Design the bottom plate of a welded box that holds an arm's elbow bearing. Origin on the elbow's upright axis, x toward the mast.

- Bearing housing: 108 outside, passes through at the origin.
- Side cheeks: inner faces at y = ±63. Their lower edges run from x = -67 to 165.
- Lower link's boss: 96 round, turns between the cheeks about an axis along y, at x = 165 and 50 above this plate's underside.
- Stop post: 18 round bar, at x = 95, held by this plate. A buffer on it is struck sideways with about 7 kN, 6 mm below this plate.
- The arm's tilting pulls the housing with about 10 kN in the plane of the plate.

Indoors, with coolant mist. 60 a year.

Both loads act in or close to the plate's plane, so a flat plate does the work and needs no ribs. I cut it by laser from 10 mm S235.

It is 126 wide and fills the space between the cheeks, so both long edges can be welded to them. The front edge is flush with the cheeks at x = -67. The back edge is at 133, which leaves 29 mm behind the post's hole; going on to 165 would run 8 mm deep into the link's boss. At 133 the plate's upper back edge clears the boss by √(32² + 40²) - 48 = 3.2 mm, so it must not go further back.

The housing's hole is 108.4 and the post's 18.4. The 0.4 mm lets each piece slip in and still keeps the weld gap small. Between the two holes 32 mm of plate remain. The buffer's blow presses the post on the plate with 7 kN / (18 × 10 mm) = 39 MPa on average, and the weld takes the tipping.

No hole needs a fit, so nothing is machined after cutting.

CAD program (FreeCAD, mm):

```python
"""Elbow floor."""

import FreeCAD as App
import Part
from FreeCAD import Vector

SLIP = 0.4  # a cut hole over what is welded into it
ELBOW_OD = 108
ELBOW_STOP_R = 95
ELBOW_POST_D = 18
CHEEK_T, CHEEK_GAP = 10, 126
ELBOW_X = 165
NOSE = 232
FLOOR_BACK = 133
back = FLOOR_BACK
t = CHEEK_T
hole = ELBOW_POST_D + SLIP
places = [(ELBOW_STOP_R, 0)]

plate = Part.makeBox(NOSE - ELBOW_X + back, CHEEK_GAP, t, Vector(ELBOW_X - NOSE, -CHEEK_GAP / 2, 0))
plate = plate.cut(Part.makeCylinder((ELBOW_OD + SLIP) / 2, t))
for x, y in places:
    plate = plate.cut(Part.makeCylinder(hole / 2, t, Vector(x, y, 0)))

result = plate
Part.show(result)
```
